The upper arm of a small robot joins its shoulder joint to its elbow joint and carries wires inside.
- Datum: lower seam, z = 0. The upper seam is parallel and coaxial at z = 136.55 mm.
- Two-piece clamps with 30° flanks grip each end. Lower lip: Ø70, its rim ending 1.7 mm from the seam, neck Ø66. Upper lip: Ø59, 1.5 mm, neck Ø55.2.
- Rubber rings seal against shoulders of Ø91, 4.8 mm from the lower seam, and Ø77, 4.1 mm from the upper.
- Each neighbour's face has eleven V seats with 30° flanks, 30° apart, 1.1 mm (lower) and 0.95 mm (upper) deep. At 0° it has a slot 4 mm wide, 4.3 and 3.6 mm deep.
- A plug that needs a 10 mm hole passes through.
- Bending: 56 N m in work, 126 N m in an emergency stop.
- 2,500 a year.

Bending and true alignment of the two seams decide this part. A round tube turned from 6061-T6 gives both, and 2,500 a year needs no casting tool. Between the ends it is Ø66 with a 3 mm wall, flaring at 45° to the two shoulders.

The necks are the weakest sections. The lower one, Ø66 over Ø62, sees 126,000 / 6,250 = 20 N/mm². The upper one, Ø55.2 over Ø50, would see 23 even with the full moment. Both are low for this alloy.

The Ø60 bore is cut from the lower end and narrows to Ø50 at the upper, far more than the plug needs.

Eleven milled teeth stand 0.9 and 0.75 mm beyond the seams. Their tips and the lands between them keep 0.2 mm clear, so they seat on their flanks without play. A lug 3.4 mm wide fills the slot loosely; at any other angle it holds the lips too far apart for the clamp. The shoulders' edges are broken by 0.3 mm to spare the rubber.

The model, in CadQuery:

```python
"""Upper arm tube."""

import cadquery as cq
from math import cos, radians, sin, tan

UPPER_ARM = 243.55
BREAK = 0.3  # on cut edges that a hand or a flat ring meets
FLANK = tan(radians(30))  # clamp faces and face teeth
TEETH = 12
TOOTH_ANGLES = [360 * k / TEETH for k in range(1, TEETH)]
LUG_W = 3.4  # a tall lug stands for the first tooth and sets the zero: beside its slot it keeps the lips too far apart for the clamp
TOOTH_RELIEF = 0.2  # at the tips and between the lands, so that the teeth seat on their flanks without play


class Size:
    """One size of joint. Round sizes are radii."""

    def __init__(self, r, gap, lip, neck, land, tooth, mouth):
        self.r = r  # housing
        self.gap = gap  # from a seam to the shoulder beside it
        self.lip = lip  # clamped flange; this and all that follows
        self.neck = neck
        self.land = land
        self.tooth = tooth
        self.mouth = mouth
        self.root = land + (lip - neck) * FLANK
        self.lug = gap - 0.8


LARGE = Size(r=45.5, gap=4.8, lip=35, neck=33, land=1.7, tooth=0.9, mouth=31)
MEDIUM = Size(r=38.5, gap=4.1, lip=29.5, neck=27.6, land=1.5, tooth=0.75, mouth=25)
LARGE_PORT = 60
MEDIUM_PORT = 47
UPPER_TUBE_L, UPPER_TUBE_R = UPPER_ARM - LARGE_PORT - MEDIUM_PORT, 33
TUBE_WALL, TUBE_COLLAR = 3, 2.5
BETWEEN = 180 / TEETH  # round faces start and end here, between two teeth


def polar(r, angle, z=0):
    return (r * cos(radians(angle)), r * sin(radians(angle)), z)


def half_section(points):
    """The sketch through (r, z) points; a third number rounds that corner."""
    section = cq.Sketch().polygon([p[:2] for p in [*points, points[0]]])
    for r, z, radius in (p for p in points if len(p) > 2):
        section = section.reset().vertices(cq.selectors.NearestToPointSelector((r, z, 0))).fillet(radius)
    return section.reset()


def wall_section(outside, inside):
    return half_section(outside + inside[::-1])


def ring(r0, r1, z0, z1):
    plane = cq.Plane((0, 0, z0), polar(1, BETWEEN), (0, 0, 1))
    return cq.Workplane(plane).circle(r1).circle(r0).extrude(z1 - z0)


def from_far_end(points, length):
    return [(p[0], length - p[1], *p[2:]) for p in points[::-1]]


def lip_outline(j, face=0):
    """From a seam's face over the flange lip to the foot of the shoulder."""
    return [(j.lip, face), (j.lip, j.land), (j.neck, j.root), (j.neck, j.gap)]


def shoulder_edge(j):
    """The broken edge of the shoulder beside a seam."""
    return [(j.r - BREAK, j.gap), (j.r, j.gap + BREAK)]


def tooth_gaps(j):
    """What is cut from a lip as high as the lug, to leave a seam's teeth and lug."""
    deep = j.tooth + TOOTH_RELIEF
    wide, narrow = (deep + TOOTH_RELIEF) / FLANK, TOOTH_RELIEF / FLANK
    gaps = ring(j.mouth - 0.5, j.lip + 0.5, -j.gap, TOOTH_RELIEF)
    for angle in (0, *TOOTH_ANGLES):
        foot, tip, height = (wide, narrow, j.tooth) if angle else (LUG_W / 2, LUG_W / 2, j.gap)
        tooth = (
            cq.Workplane(cq.Plane(polar(j.mouth - 1, angle), polar(1, angle + 90), polar(1, angle)))
            .polyline([(-tip, -height), (tip, -height), (foot, TOOTH_RELIEF), (-foot, TOOTH_RELIEF)])
            .close()
            .extrude(j.lip - j.mouth + 2)
        )
        if not angle:
            tooth = tooth.cut(ring(j.neck, j.r, -j.gap, -j.tooth))  # the lug stays inside the other neck
        gaps = gaps.cut(tooth)
    return gaps


def flare(j, r):
    return [*lip_outline(j, -j.lug), *shoulder_edge(j), (j.r, j.gap + TUBE_COLLAR, 2), (r, j.gap + TUBE_COLLAR + j.r - r, 6)]


def upper_tube_outline():
    bore, length = UPPER_TUBE_R - TUBE_WALL, UPPER_TUBE_L
    return (flare(LARGE, UPPER_TUBE_R) + from_far_end(flare(MEDIUM, UPPER_TUBE_R), length),
            [(LARGE.mouth, -LARGE.lug), (LARGE.mouth, 14), (bore, 16), (bore, length - 13), (MEDIUM.mouth, length - 8), (MEDIUM.mouth, length + MEDIUM.lug)])


def make_upper_tube():
    return (
        cq.Workplane(cq.Plane((0, 0, 0), polar(1, BETWEEN), polar(1, BETWEEN - 90)))
        .placeSketch(wall_section(*upper_tube_outline()))
        .revolve(360, (0, 0, 0), (0, 1, 0))
        .cut(tooth_gaps(LARGE))
        .cut(tooth_gaps(MEDIUM).rotate((0, 0, 0), (1, 0, 0), 180).translate((0, 0, UPPER_TUBE_L)))
    )


result = make_upper_tube()
```
